This seal keeps rain out of a small plastic controller case at the edge of its front plate. The plate, 127 × 89 mm with 4.5 mm corners, drops into a recess 0.3 mm larger all round and is screwed down on four posts inside, which hold it 1 mm above a ledge that runs round the recess and ends at an opening of 123 × 85 mm. The plate may be taken off for repair, the case sits outdoors on a lifter, and 150 seals are needed a year.

The posts fix the gap at 1 mm, so the open choices are the material and how far to squeeze it. I use closed-cell EPDM sponge 1.5 mm thick, which is pressed to two thirds. It is soft enough for four screws to close it without bowing a thin plate between them.

The ring follows the plate's outline and is 2 mm wide, as wide as the ledge allows without hanging into the opening. The screws lie inside the ring, so it can't seal their holes in the plate; those need sealing at the heads.

Cut in one piece by laser from sheet, it has no butt joint where water could creep in. A cord laid in the ledge would have one.

The part in CadQuery (millimetres):

```python
"""Face seal."""

import cadquery as cq

CASE_L = 134
CASE_H = 96
CASE_R = 8
FACE_LEDGE = 2
CASE_SEAL_T = 1.5
FACE_RIM = 3.5


def face_outline(inset=0):
    return (
        cq.Sketch()
        .rect(CASE_L - 2 * (FACE_RIM + inset), CASE_H - 2 * (FACE_RIM + inset))
        .vertices()
        .fillet(CASE_R - FACE_RIM - inset)
        .reset()
    )


seal = (
    cq.Workplane("XY")
    .placeSketch(face_outline())
    .extrude(CASE_SEAL_T)
    .cut(cq.Workplane("XY").placeSketch(face_outline(FACE_LEDGE)).extrude(CASE_SEAL_T))
)

result = seal
```
